At the free end of a glass loader's lifting link, two of these plates form the fork that carries a beam of suction cups. The link is an 80 mm square tube that ends 65 mm short of the pin's axis and whose centreline lies 50 mm above it; the plates stand against its sides. Between them turns an eye 79 mm wide over its bushes and 70 mm across, on a 30 mm pin with a 42 mm head, and the pin carries 5.3 kN with the glass held flat. The yearly need is 200, for a dusty hall.

The offset between pin and tube gives this plate its shape: a round head at the pin, rising into a long tail on the tube.

The head has a 45 mm radius, which seats the pin's 42 mm head with room to spare. The tail overlaps the tube by 198 mm, so the 5.3 kN and its offset go into a long weld. Its top edge lies 12 mm under the tube's top, where a fillet weld can sit.

I use 10 mm S355 plate. Pressure on the pin is only 2650 / (30 x 10) = 9 MPa, so strength doesn't set the thickness. Standing against the 80 mm tube, the pair leaves 1 mm of side play for the eye.

The outline is laser-cut and the pin hole reamed to 30 mm. Welding the plates directly to the tube's sides sets the fork's width without a spacer.

The model, in CadQuery:

```python
"""Link tip."""

from math import acos, atan2, cos, hypot, sin
import cadquery as cq

LINK_PIVOT = (5100, 615)
LINK_RUN, LINK_RISE = 1300, 195
BEAM_PIVOT = (LINK_PIVOT[0] - LINK_RUN, LINK_PIVOT[1] + LINK_RISE)
PLATE_T = 10
LIFT_LINK_Z = 860
PIN_D = 30


def outline(plane, *circles):
    """A closed wire that runs anticlockwise round the circles (u, v, radius)."""
    runs = []
    for a, b in zip(circles, circles[1:] + circles[:1]):
        normal = atan2(b[1] - a[1], b[0] - a[0]) - acos((a[2] - b[2]) / hypot(b[0] - a[0], b[1] - a[1]))
        runs.append([(u + r * cos(normal), v + r * sin(normal)) for u, v, r in (a, b)])
    sketch = cq.Workplane(plane).moveTo(*runs[0][0])
    for run, following in zip(runs, runs[1:] + runs[:1]):
        sketch = sketch.lineTo(*run[1]).tangentArcPoint(following[0], relative=False)
    return sketch.close()


top = LIFT_LINK_Z - BEAM_PIVOT[1]

result = (
    outline("YZ", (0, 0, 45), (250, top - 15, 13), (250, top + 15, 13), (70, top + 15, 13))
    .moveTo(0, 0)
    .circle(PIN_D / 2)
    .extrude(PLATE_T / 2, both=True)
)
```
